Five joints in a walking robot need a free pivot opposite or below a driven one. The same part should serve all five.

- Fixed side: a flat seat with an M3 thread or nut on the pivot axis. The moving part's inner face lies 0.2 mm above the seat.
- Moving side: three links 4.76 mm thick and two yoke ears 4.8 mm thick, all with an 8.00 mm bore.
- The M3 screw has a pan head 5.6 mm across and 2.4 mm high. It must be tightened fully without binding the joint, and its head must not stand proud.
- Motion: ±20° at the links, ±25° at the yokes.
- Radial load: up to 10 N; no lubrication.
- Quantity: five a year.

The screw has to clamp something that is not the moving part. So the journal is 5.2 mm long, 0.4 mm more than the thickest ear. It bears on the fixed seat, and the link or ear stays free between that seat and the flange.

The journal is 7.9 mm in diameter, 0.1 mm under the bore. At 10 N the pressure is about 0.3 MPa, light work for dry acetal. A flange 10 mm across and 1.5 mm thick keeps the moving part on.

The screw head sits in a recess 6 mm across and 2.7 mm deep, 0.3 mm below the flange's face. That leaves 4 mm of acetal under the head to take the clamping.

Journal and bore are turned from bar in one chucking. The piece is then held in a collet for the flange to be faced and recessed.

CAD program (CadQuery, mm):

```python
"""Idler bush."""

import cadquery as cq

M3_CLEAR = 3.2
IDLER_D, IDLER_L = 7.9, 5.2
IDLER_FLANGE_D, IDLER_FLANGE_T = 10, 1.5
IDLER_RECESS_D, IDLER_RECESS = 6, 2.7
EDGE_BREAK = 0.3

top = IDLER_L + IDLER_FLANGE_T

result = (
    cq.Workplane("XY")
    .circle(IDLER_D / 2)
    .extrude(IDLER_L)
    .faces("<Z")
    .edges()
    .chamfer(EDGE_BREAK)
    .union(
        cq.Workplane("XY", origin=(0, 0, IDLER_L))
        .circle(IDLER_FLANGE_D / 2)
        .extrude(IDLER_FLANGE_T)
        .faces(">Z")
        .edges()
        .chamfer(EDGE_BREAK)
    )
    .cut(cq.Workplane("XY").circle(M3_CLEAR / 2).extrude(top))
    .cut(
        cq.Workplane("XY", origin=(0, 0, top))
        .circle(IDLER_RECESS_D / 2)
        .extrude(-IDLER_RECESS)
    )
)
```
